Please design the lid over the steering gear and motor on a toy car's front axle; 200,000 a year. Datum: axle centre, x left, y rearward, z up, mm.

It stands on the housing at z 9.5, with screw bosses at (6, -17.5) and (11, 15.6), tops at z 15. Under it:

- Motor along x, axis y -0.5, z 22.4: can x -3 to 22, 20.1 round, 15.1 high over flats; end bosses 6.15 x 1.7 and 10 x 2.3; pinion 6.3 across, x -13 to -5.3; underside on a saddle of the housing; terminals on top at x 19.5, up to z 32.8. It can stand stalled at 1.4 W. Its plug and two 1.2 leads must get out, and the leads need a grip.
- Crown wheel at (-18.6, -0.5), 20.8 across, top z 21, pin 2 mm to z 24.
- Step gear at (-18.6, -13), 20.9 across, top z 17.1, pin 2 mm to z 20.
- Sector at (-6.5, -7), teeth out to 11.45 from its axis, top z 14, stem 3.1 to z 25.
- Terminals of the drive motor below, at (-18, 12) and (-18, 18), up to z 10.4, in a housing window x -20.6 to -14.2, y 9.5 to 20.5. Their two 1.2 leads leave rearward and need a grip too.

Gears may float 0.2. From x 5.9 the housing bulges to 14.8 radius about the axle line. At x 15.3 to 22.3 a second bulge stands 12.4 high from y 2 to 15. On both sides a shock post stands from x 20.6 outward, y 9.2 to 13.8, up to z 13.8.

The lid has to do more than keep dust out. The gear pins and the sector's stem are held only at their feet, and tooth loads would tip them. So the lid has a boss with a bore over each, which steadies the upper end. The bosses over the crown wheel and the step gear also end 0.2 mm above them and limit their float.

It is an ABS moulding with 1.5 mm walls, drawn straight up. The outside follows what lies beneath: a bevelled hood over the motor and low drums over the gears. Ribs inside fit the can's flats and hold it down and against turning, so the motor needs no screws.

Three slots, 1.7 mm wide, over the can let heat out. The temperature at stall is still to be tested. A raised box clears the terminals. Its window passes the plug, and a 1.1 mm slit beside it grips the 1.2 mm leads. A low box at the rear covers the drive motor's terminals, and a notch 1 mm high under its rear wall pinches their leads. The lower edge is cut back round the housing's bulges and the shock posts, and two ears take the screws.

The part in CadQuery (millimetres):

```python
"""Steering cover."""

from math import acos, asin, atan2, cos, degrees, dist, radians, sin, sqrt, tan
import cadquery as cq

WALL, DRAFT = 1.5, 1
FIT, CLOSE = 0.2, 0.05  # play on a diameter where it runs and where it locates
CLEAR = 2.4
PIN = 2  # ISO 2338 gear pins
MOTOR_D = 20.1
MOTOR_FLATS = 15.1
MOTOR_CAN = 25
MOTOR_NOSE, MOTOR_TAIL = (6.15, 1.7), (10, 2.3)  # its two bosses
TAG_AT = 2.5
MOTOR_X = 4.5
TAGS_X = MOTOR_X - MOTOR_CAN + TAG_AT
MODULE = 0.5
PINION_TEETH = 10
IDLER_TEETH = (50, 20)
CENTRES = MODULE * (PINION_TEETH + IDLER_TEETH[0]) / 2
POD_HALF = 9.5
IDLER_BULGE = 14.8
COUNTER_BULGE = 12.4
IDLER_BULGE_X, COUNTER_BULGE_X = (5.9, 13.1), (15.3, 22.3)
VENT_W = 1.7
TERMINAL_WINDOW = (-20.6, -14.2, 5.5)
DIAL = (-6.5, -7)
STEP_TEETH = 40
SECTOR_TEETH = 44
CROWN = (-18.6, -0.5)
STEP_CENTRES, SECTOR_CENTRES = MODULE * (PINION_TEETH + STEP_TEETH) / 2, MODULE * (PINION_TEETH + SECTOR_TEETH) / 2
SECTOR_HEADING = degrees(atan2(CROWN[1] - DIAL[1], CROWN[0] - DIAL[0]) + acos((SECTOR_CENTRES**2 + dist(CROWN, DIAL) ** 2 - STEP_CENTRES**2) / (2 * SECTOR_CENTRES * dist(CROWN, DIAL))))
STEP = (DIAL[0] + SECTOR_CENTRES * cos(radians(SECTOR_HEADING)), DIAL[1] + SECTOR_CENTRES * sin(radians(SECTOR_HEADING)))
STEP_HEADING = degrees(atan2(CROWN[1] - STEP[1], CROWN[0] - STEP[0]))
SECTOR_Z = (11.7, 14)
STEP_Z = (14.6, 17.1)
CROWN_Z = (14.5, 17.6, 19.1, 21)
PIN_FOOT, CROWN_PIN, STEP_PIN = 6, 18, 14
STEER_MOTOR_X, STEER_MOTOR_Z = -3, 22.4
COVER_SCREWS, COVER_SEAT, COVER_VENTS, CROWN_DRUM = [(6, -17.5), (11, 15.6)], 15, (4.2, 7.3, 10.4), 25
COVER_TOP, STEER_TAGS = STEER_MOTOR_Z + MOTOR_FLATS / 2 + 0.15 + WALL, STEER_MOTOR_X + MOTOR_CAN - TAG_AT
SHOCK_FOOT = {1: (31.7, 11.5, 11.5), -1: (31.7, -19, 13)}
POST_X = 20.6
LEAD_GRIP = 1
SIDES = (1, -1)


def block(x0, x1, y0, y1, z0, z1, draft=0, r=0):
    """A box from z0 to z1, with its upright edges rounded. It narrows on the way by the draft."""
    sketch = cq.Sketch().rect(x1 - x0, y1 - y0)
    if r:
        sketch = sketch.vertices().fillet(r).reset()
    return cq.Workplane(origin=((x0 + x1) / 2, (y0 + y1) / 2, z0)).placeSketch(sketch).extrude(z1 - z0, taper=draft)


def disc(at, d, z0, z1, draft=0):
    return cq.Workplane(origin=(*at, z0)).circle(d / 2).extrude(z1 - z0, taper=draft)


def double_flat(plane, d, flats):
    x, y = sqrt(d**2 - flats**2) / 2, flats / 2
    return (
        cq.Workplane(plane)
        .moveTo(-x, -y)
        .lineTo(x, -y)
        .threePointArc((d / 2, 0), (x, y))
        .lineTo(-x, y)
        .threePointArc((-d / 2, 0), (-x, -y))
        .close()
    )


def barrel(section, x0, x1, reach=40):
    """A (y, z) section about the crown's axis drawn along x, with draft on its two ends."""
    lean = reach * tan(radians(DRAFT))
    ends = (
        cq.Workplane("XZ")
        .polyline([(x0, 0), (x1, 0), (x1 - lean, reach), (x0 + lean, reach)])
        .close()
        .extrude(reach, both=True)
    )
    return cq.Workplane("YZ", origin=(x0, CROWN[1], 0)).polyline(section).close().extrude(x1 - x0).intersect(ends)


def steering_cover_body(inset):
    low = POD_HALF - bool(inset)
    x0, x1, half = TERMINAL_WINDOW
    tail = STEER_MOTOR_X + MOTOR_CAN + MOTOR_TAIL[1] + 0.2 + WALL
    wide, top = MOTOR_D / 2 + 0.25 + WALL - inset, COVER_TOP - inset
    section = [(wide + 0.3, low), (wide, STEER_MOTOR_Z + 3.6), (wide - 4, top), (4 - wide, top), (-wide, STEER_MOTOR_Z + 3.6), (-wide - 0.3, low)]
    return (
        barrel(section, -12.8 + inset, tail + 0.45 - inset)
        .union(disc(CROWN, CROWN_DRUM - 2 * inset, low, 27.6 - inset, DRAFT))
        .union(disc(STEP, CROWN_DRUM - 2 * inset, low, PIN_FOOT + STEP_PIN + 0.4 + WALL - inset, DRAFT))
        .union(disc(DIAL, 26.6 - 2 * inset, low, SECTOR_Z[1] + 0.5 + WALL - inset, DRAFT))
        .union(block(x0 - WALL + inset, x1 + 2.5 - inset, 6, CENTRES + half + 3 - inset, low, 19 - inset, DRAFT, 2.2 - inset))
        .union(block(15 + inset, 25 - inset, CROWN[1] - 6.5 + inset, CROWN[1] + 6.5 - inset, top - 1, top + 3, DRAFT, 2.2 - inset))
    )


def steering_cover_reliefs():
    """Where the cover's walls stand back from the gear bulge, the shock boss and the wires."""
    bulge = 2 * COUNTER_BULGE + 0.2
    x0 = IDLER_BULGE_X[0] - 0.1
    reliefs = cq.Workplane("YZ", origin=(x0, 0, 0)).circle(IDLER_BULGE + 0.1).extrude(30 - x0)
    x0 = COUNTER_BULGE_X[0] - 0.1
    reliefs = reliefs.union(
        cq.Workplane("YZ", origin=(x0, (2 + CENTRES) / 2, 0)).slot2D(CENTRES - 2 + bulge, bulge).extrude(30 - x0)
    )
    for sx in SIDES:
        x0, x1 = sorted((sx * 31, sx * (POST_X - 0.6)))
        reliefs = reliefs.union(block(x0, x1, SHOCK_FOOT[1][1] - 2.9, SHOCK_FOOT[1][1] + 2.9, POD_HALF - 1, SHOCK_FOOT[1][2] + 2.6, 3))
    return reliefs.union(block(TAGS_X - 1.5, TAGS_X + 1.5, CENTRES + 6, CENTRES + 9.5, POD_HALF - 1, POD_HALF + LEAD_GRIP, 3))


def cover_ear(x, y):
    end = CROWN[1] + (10 if y > 0 else -10)
    return cq.Workplane(origin=(x, (y + end) / 2, COVER_SEAT)).slot2D(abs(y - end) + 6, 6, 90).extrude(2)


def lead_slit(x, y, top):
    """In a hood's wall: it grips the two cores of a motor's lead, one above the other."""
    return block(x - LEAD_GRIP / 2 - 0.05, x + LEAD_GRIP / 2 + 0.05, y - 1.8, y + 1.8, top, top - 2.8, DRAFT)


def rib(x0, x1, z):
    """A rib across the room, from its free edge at z up into the roof, where it is thicker."""
    grow = (34 - z) * tan(radians(0.5))
    return block(x0 - grow, x1 + grow, -14 - grow, 12 + grow, 34, z, 0.5)


def boss(at, d, z, draft):
    """A round boss, from its free end at z up into the roof, where it is thicker."""
    high = 34 - z
    return cq.Solid.makeCone(d / 2, d / 2 + high * tan(radians(draft)), high, cq.Vector(*at, z))


nose = STEER_MOTOR_X - MOTOR_NOSE[1]
room = steering_cover_body(WALL).cut(rib(nose, STEER_MOTOR_X - 0.15, STEER_MOTOR_Z - 2))
for x in (1, 12.5):
    room = room.cut(rib(x, x + 1.1, STEER_MOTOR_Z))
room = room.cut(boss(CROWN, 4.8, CROWN_Z[3] + 0.2, DRAFT)).cut(boss(DIAL, 5.2, 21, 0.5))
step_high = 28 - STEP_Z[1] - FIT
grow = 2 * step_high * tan(radians(0.5))
turn = radians(STEP_HEADING + 90)
step_plane = cq.Plane(origin=(*STEP, 28), xDir=(cos(turn), sin(turn), 0), normal=(0, 0, 1))
room = room.cut(double_flat(step_plane, 4.8 + grow, 3.5 + grow).extrude(-step_high, taper=0.5))

cover = steering_cover_body(0)
for x, y in COVER_SCREWS:
    cover = cover.union(cover_ear(x, y))
cover = cover.cut(room).cut(steering_cover_reliefs())

# the motor and its nose, which drops in from below
motor_plane = cq.Plane(origin=(STEER_MOTOR_X - 0.1, CROWN[1], STEER_MOTOR_Z), xDir=(0, 1, 0), normal=(1, 0, 0))
cover = cover.cut(double_flat(motor_plane, MOTOR_D + 0.1, MOTOR_FLATS + 0.1).extrude(MOTOR_CAN + 0.2))
r0, r1 = (MOTOR_NOSE[0] + 0.1) / 2, (MOTOR_NOSE[0] + 0.3) / 2
lean = asin((r1 - r0) / 4)
cover = cover.cut(
    cq.Workplane("YZ", origin=(nose - 0.3, CROWN[1], STEER_MOTOR_Z))
    .moveTo(r0 * cos(lean), r0 * sin(lean))
    .threePointArc((0, r0), (-r0 * cos(lean), r0 * sin(lean)))
    .lineTo(-r1 * cos(lean), -4 + r1 * sin(lean))
    .threePointArc((0, -4 - r1), (r1 * cos(lean), -4 + r1 * sin(lean)))
    .close()
    .extrude(STEER_MOTOR_X - nose + 0.3)
)

cover = (
    cover.cut(disc(CROWN, PIN + CLOSE, CROWN_Z[3], PIN_FOOT + CROWN_PIN + 0.2))
    .cut(disc(STEP, PIN + CLOSE, STEP_Z[1], PIN_FOOT + STEP_PIN + 0.2))
    .cut(disc(DIAL, 3.2, 20, 25.3))
)
for at, d, z in ((CROWN, PIN, CROWN_Z[3] + FIT), (STEP, PIN, STEP_Z[1] + FIT), (DIAL, 3.2, 21)):
    cover = cover.cut(cq.Solid.makeCone(d / 2 + 0.3, d / 2 - 0.1, 0.4, cq.Vector(*at, z)))
cover = cover.cut(
    cq.Workplane(origin=(0, CROWN[1], COVER_TOP - WALL))
    .pushPoints([(x, 0) for x in COVER_VENTS])
    .slot2D(10 + VENT_W, VENT_W, 90)
    .extrude(WALL)
)
cover = cover.cut(cq.Workplane(origin=(0, 0, COVER_SEAT)).pushPoints(COVER_SCREWS).circle(CLEAR / 2).extrude(2))
cover = cover.cut(block(STEER_TAGS - 2.5, STEER_TAGS + 2.5, CROWN[1] - 4.4, CROWN[1] + 4.4, 31, 36, r=1))  # passes the motor's plug
cover = cover.cut(lead_slit(STEER_TAGS, CROWN[1] + 5.5, COVER_TOP + 3))

result = cover
```
